A robot must swivel 180° both ways and then be stopped by force if its control fails. A lug on the turning head meets a loose finger on the base, which gives way by 30° to either side before it is blocked. Design the finger. Distances are from its pivot.
- Pivot: a shoulder screw 32 mm across, with 25.25 mm between base and screw head.
- The head's swivel axis is 490 mm away. The lug reaches out to 428 mm from that axis, and its tip has a 14 mm radius.
- Behind each swung flank stands a soft crush block, 45 mm long, its middle 52 mm out and its face 26 mm to the side of the pivot, parallel to the flank. It yields at 145 kN.
- The finger must stay sound until the block has yielded, and swing freely in dust.
- 300 a year.

The finger has to be much harder than the block, so that the block gives first. Wear plate of 450 HB can be cut to outline by laser and needs no heat treatment afterwards.

The shape is a 26 mm radius round the pivot and a 12 mm radius 90 mm out, joined by straight flanks. The large radius brings each flank flat onto its block. The tip ends 388 mm from the swivel axis, so it overlaps the lug by 40 mm, and still by 25 mm when it is swung.

The worst case is the lug at the tip: 145 × 52 / 90 = 84 kN, acting 38 mm beyond the block's middle. The finger is 36 mm deep there, which gives about 600 MPa, roughly half of what this plate bears.

Rolled 25 mm plate would almost fill the gap under the screw head. I grind it to 24.2 mm, which leaves 1 mm of play. The 32.5 mm hole turns freely. Zinc flake protects it, since that coating doesn't embrittle hard steel.

The part in OpenSCAD (millimetres):

```openscad
/* Stop dog. */

$fn = 96;

DOG_T = 25;
DOG_HUB_R = 26;
DOG_TIP_R = 12;
DOG_LENGTH = 90;
DOG_PIVOT_D = 32;
DOG_GROUND = 0.4;  // comes off each face of the rolled plate, which leaves the dog 1 of end play under its screw's head

thick = DOG_T - 2 * DOG_GROUND;
eps = 0.01;

module outline() {
    hull() {
        circle(r = DOG_HUB_R);
        translate([DOG_LENGTH, 0]) circle(r = DOG_TIP_R);
    }
}

difference() {
    linear_extrude(height = thick) outline();
    translate([0, 0, -eps]) cylinder(d = DOG_PIVOT_D + 0.5, h = thick + 2 * eps);
}
```
